Holds a small generator on the wooden base of a model engine.

- Datum: the base's top face, below the middle of the cradle; x runs across the generator.
- Generator: 20 mm diameter, 17.5 mm long, axis 17 mm up. It slides in endways and is cemented.
- A 21.2 mm rim at its back must stop on the cradle 6.5 mm behind the datum, which sets the belt's line.
- Belt: pulls 0.8 N toward a shaft 41.5 mm along x and 23 mm higher, in a plane 18.5 mm in front of the datum. The generator must not lift out even if the cement lets go.
- Two 2.2 mm tapping screws come up through the base at x = ±7.5 mm and reach 6.5 mm above it.
- Indoors, about 70 mm from a small flame.
- 10,000 a year.

The belt pulls upward, so the saddle wraps past the generator's middle, to 22° above it on each side. The mouth is then 18.7 mm wide and can't pass a 20 mm case.

At this volume it is moulded in ABS, which cements well and is far enough from the flame. The tool parts at mid-length and opens along the generator's axis, with 0.6° of draft. The saddle is 20.2 mm at its middle and opens slightly to both ends, which leaves room for cement.

It is 13 mm long, so its rear face is the stop for the rim. Walls are 1.4 mm. Below the saddle, pockets from both ends leave a 1.4 mm middle web, so there is no thick block to sink.

Two 4.6 mm bosses take the screws in 1.7 mm pilots, 7.5 mm deep. The pilots lie across the pull, so they need side pins or drilling. A foot about 24 × 14 mm spreads the load on the wood.

The part in CadQuery (millimetres):

```python
"""Cradle. x along the base, y up, parted at z = 0."""

import math

import cadquery as cq

GEN_RISE = 17
GEN_D = 20
CEMENT = 0.2  # play of the generator's cemented seat
CRADLE_L, CRADLE_WALL, CRADLE_LIP, CRADLE_FLARE, CRADLE_DRAFT = 13, 1.4, 22, 0.5, 0.6
CRADLE_SCREWS, CRADLE_BOSS, PILOT_D, PILOT_DEPTH = 15, 4.6, 1.7, 7.5

outer = (GEN_D + CEMENT) / 2 + CRADLE_WALL
lip_x = GEN_D * math.cos(math.radians(CRADLE_LIP))
lip_y = GEN_D * math.sin(math.radians(CRADLE_LIP))

profile = (
    cq.Sketch()
    .circle(outer)
    .push([(0, -(GEN_RISE + 1) / 2)])
    .rect(2 * outer, GEN_RISE + 1)
    .reset()
    .circle((GEN_D + CEMENT) / 2, mode="s")
    .polygon([(0, 0), (lip_x, lip_y), (0, GEN_D), (-lip_x, lip_y), (0, 0)], mode="s")
    .clean()
)
cradle = (
    cq.Workplane("XY", origin=(0, GEN_RISE, 0))
    .placeSketch(profile)
    .extrude(CRADLE_L / 2, taper=CRADLE_DRAFT)
)

# pockets each side of a middle web
pocket_profile = (
    cq.Sketch()
    .push([(0, -(GEN_RISE - CRADLE_WALL) / 2)])
    .rect(GEN_D + CEMENT, GEN_RISE - CRADLE_WALL)
    .reset()
    .circle(outer, mode="s")
    .vertices()
    .fillet(0.6)
)
pocket = (
    cq.Workplane("back", origin=(0, GEN_RISE, CRADLE_L / 2))
    .placeSketch(pocket_profile)
    .extrude((CRADLE_L - CRADLE_WALL) / 2, taper=CRADLE_DRAFT)
    .faces("<Z")
    .edges()
    .fillet(0.4)
)
base = (
    cq.Workplane("XY")
    .rect(2 * (outer + CRADLE_FLARE), 2 * CRADLE_WALL - 0.2)
    .extrude(CRADLE_L / 2 + CRADLE_FLARE, taper=CRADLE_DRAFT)
)
below = (
    cq.Workplane("XY")
    .box(4 * outer, GEN_RISE, 2 * CRADLE_L, centered=(True, False, True))
    .translate((0, -GEN_RISE, 0))
)
cradle = cradle.cut(pocket).union(base).mirror("XY", union=True).cut(below)

# screw bosses, up to the saddle
screws = cq.Workplane("ZX").pushPoints([(0, x * CRADLE_SCREWS / 2) for x in (-1, 1)])
bosses = screws.circle(CRADLE_BOSS / 2).extrude(GEN_RISE - outer / 2)
pilots = screws.circle(PILOT_D / 2).extrude(PILOT_DEPTH)
saddle = (
    cq.Workplane("XY", origin=(0, GEN_RISE, 0))
    .circle((GEN_D + CEMENT) / 2)
    .extrude(CRADLE_L / 2, taper=-CRADLE_DRAFT)
    .mirror("XY", union=True)
)

result = cradle.union(bosses).cut(pilots).cut(saddle)
```
